- Housing of a ball-screw actuator with 150 mm of stroke, for a motion seat. 100 a year.
- Datum: the screw's axis and the lower end face.
- Inside, a plastic piston 24.6 mm square with 5 mm corners slides along and must not turn.
- Stack along the axis: lower spigot 10, rubber 8, nut 20, piston 28, stroke 150, rubber 8, upper spigot 10 mm.
- Both end pieces are 42 mm square. Each has a 25.96 mm round spigot and four M4 screws on a 31 mm square, which reach up to 10.4 mm in. The two spigots must be in line.
- Clamps hold the housing by square M5 nuts (8 × 8 × 4 mm) at any height on its sides.
- Thrust up to 279 N.

A long square bore and nut slots on the outside make this an extrusion; milling a 25 mm square hole that deep isn't practical. The stack adds up to 234 mm, so I saw 6063 to that length. It needs its own die for only 23 m a year, which I accept.

The bore is 25 mm square with 4 mm corners and leaves the piston 0.2 mm a side. Slots on all four sides are 5.4 mm wide at the mouth and 8.4 mm behind a 1.6 mm lip, so a square nut slides but can't turn. They leave a 2 mm wall to the bore.

An extruded bore isn't true enough to line up a screw. Each end is therefore bored to 26 H7, 10.5 mm deep. That circle cuts only the middle of each flat, giving four lands about 7 mm wide with 1.5 mm of wall behind them. The extruded 3.3 mm corner ports are tapped M4, 14 mm deep.

The model, in CadQuery:

```python
"""Actuator body."""

import cadquery as cq

BODY, BODY_R, BODY_L, BORE, BORE_R, PORT_D, PORT_TAP = 42, 3, 234, 25, 4, 3.3, 14
BODY_SLOT_W, BODY_LIP, BODY_CHANNEL_W, BODY_SLOT_DEPTH = 5.4, 1.6, 8.4, 6.5
HOLE_PITCH = 31
BODY_SEAT_D = 26
BODY_SEAT_L = 10.5
SIDES = (-1, 1)


def four(x, y, at=(0, 0)):
    return [(at[0] + i * x, at[1] + j * y) for i in SIDES for j in SIDES]


def t_slot(face, steps):
    """A slot that opens at x = face, from (depth, width) pairs."""
    side = [(face - depth, width / 2) for depth, width in steps]
    return side + [(x, -y) for x, y in side[::-1]]


BODY_SLOT = t_slot(BODY / 2, [(0, BODY_SLOT_W), (BODY_LIP, BODY_SLOT_W), (BODY_LIP, BODY_CHANNEL_W), (BODY_SLOT_DEPTH, BODY_CHANNEL_W)])
CORNERS = four(HOLE_PITCH / 2, HOLE_PITCH / 2)

body = cq.Workplane("XY").rect(BODY, BODY).extrude(BODY_L).edges("|Z").fillet(BODY_R)
bore = cq.Workplane("XY").rect(BORE, BORE).extrude(BODY_L).edges("|Z").fillet(BORE_R)
body = body.cut(bore)

slot = cq.Workplane("XY").polyline(BODY_SLOT).close().extrude(BODY_L)
for angle in (0, 90, 180, 270):
    body = body.cut(slot.rotate((0, 0, 0), (0, 0, 1), angle))

body = body.cut(cq.Workplane("XY").pushPoints(CORNERS).circle(PORT_D / 2).extrude(BODY_L))
for z in (0, BODY_L - PORT_TAP):
    body = body.cut(cq.Workplane("XY", origin=(0, 0, z)).pushPoints(CORNERS).circle(4 / 2).extrude(PORT_TAP))
for z in (0, BODY_L - BODY_SEAT_L):
    body = body.cut(cq.Workplane("XY", origin=(0, 0, z)).circle(BODY_SEAT_D / 2).extrude(BODY_SEAT_L))  # H7 seats that put the bearing block and the front cap in line

result = body
```
